A copper electrode holder in a 9 V welding circuit stands on an earthed steel shelf. This part separates them electrically and carries the weld force. Datum: the middle of the holder's front edge.

- Holder's underside: 128.5 mm long, 60 mm wide, 6 mm above the shelf.
- Shelf: 62 mm wide, begins 36 mm back; flat as far as 133 mm.
- Two live screw heads, 13 mm across, hang below the holder at 11.5 mm back, ±18.5 mm across.
- Four M8 screws, earthed through the shelf, at 67 and 118.5 mm back, ±20.5 mm across. They pass the holder in 10.5 mm holes and must not touch it. Insulating sleeves with a 0.9 mm wall sit under their heads and reach 31 mm down these holes, which are 47 mm deep. Each is tightened to 8 kN.
- One 6 mm ceramic dowel locates the holder on the shelf, 51 mm back on the centre line.
- Weld force: 5.9 kN downward, 52 mm in front of the datum.
- Spatter and splashed water. 200 a year.

The part is squeezed hard and must not conduct. Four screws at 8 kN press on about 5,300 mm² of shelf: 6 MPa on average, and more at the front edge when the gun welds. Phenolic laminate bears that and is sold 6 mm thick, so both faces stay as bought and only outline and holes are milled.

It is 60 mm wide like the holder and ends flush with the holder's back, clear of the rounded corner behind the shelf. In front it starts 27 mm back. That is 9 mm ahead of the shelf's edge, so spatter has a longer path to bridge there, and 9 mm behind the live screw heads.

The screw holes are 8.5 mm, which clears M8. They don't centre the screws in the holder's larger holes: the shelf's threads place the screws, the dowel places the holder, and the sleeves keep the screws away from its copper. The dowel's hole is 6.3 mm, loose on purpose, since the dowel locates the holder on the shelf and not this plate.

The part in FreeCAD (millimetres):

```python
"""Lower insulator. x runs back and y across from the middle of the holder's front edge; z = 0 is the shelf, 6 mm below the holder."""

import FreeCAD as App
import Part
from FreeCAD import Vector


def pair(x, y, z):
    return [Vector(x, -y, z), Vector(x, y, z)]


DOWEL_D = 6
LOWER_L = 128.5
LOWER_HALF = 30
LOWER_SCREW_X = (67, 118.5)
LOWER_SCREW_Y = 20.5
LOWER_DOWEL_X = 51
LOWER_PLATE_X, LOWER_PLATE_T = (27, LOWER_L), 6
LOWER_SCREWS = [p for x in LOWER_SCREW_X for p in pair(x, LOWER_SCREW_Y, 0)]

LOWER_PLATE_HOLES = {
    "screws": (LOWER_SCREWS, 8.5),
    "dowel": ([Vector(LOWER_DOWEL_X, 0, 0)], DOWEL_D + 0.3),
}


def panel(u0, u1, v0, v1, thickness, radius):
    """A plate on z = 0 with rounded corners."""
    plate = Part.makeBox(u1 - u0, v1 - v0, thickness, Vector(u0, v0, 0))
    corners = [e for e in plate.Edges if e.BoundBox.ZLength > thickness / 2]
    return plate.makeFillet(radius, corners)


def drill(plate, holes, thickness):
    cutters = [
        Part.makeCylinder(d / 2, thickness + 2, p - Vector(0, 0, 1))
        for at, d in holes.values()
        for p in at
    ]
    return plate.cut(cutters)


part = panel(*LOWER_PLATE_X, -LOWER_HALF, LOWER_HALF, LOWER_PLATE_T, 1)
result = drill(part, LOWER_PLATE_HOLES, LOWER_PLATE_T)
Part.show(result)
```
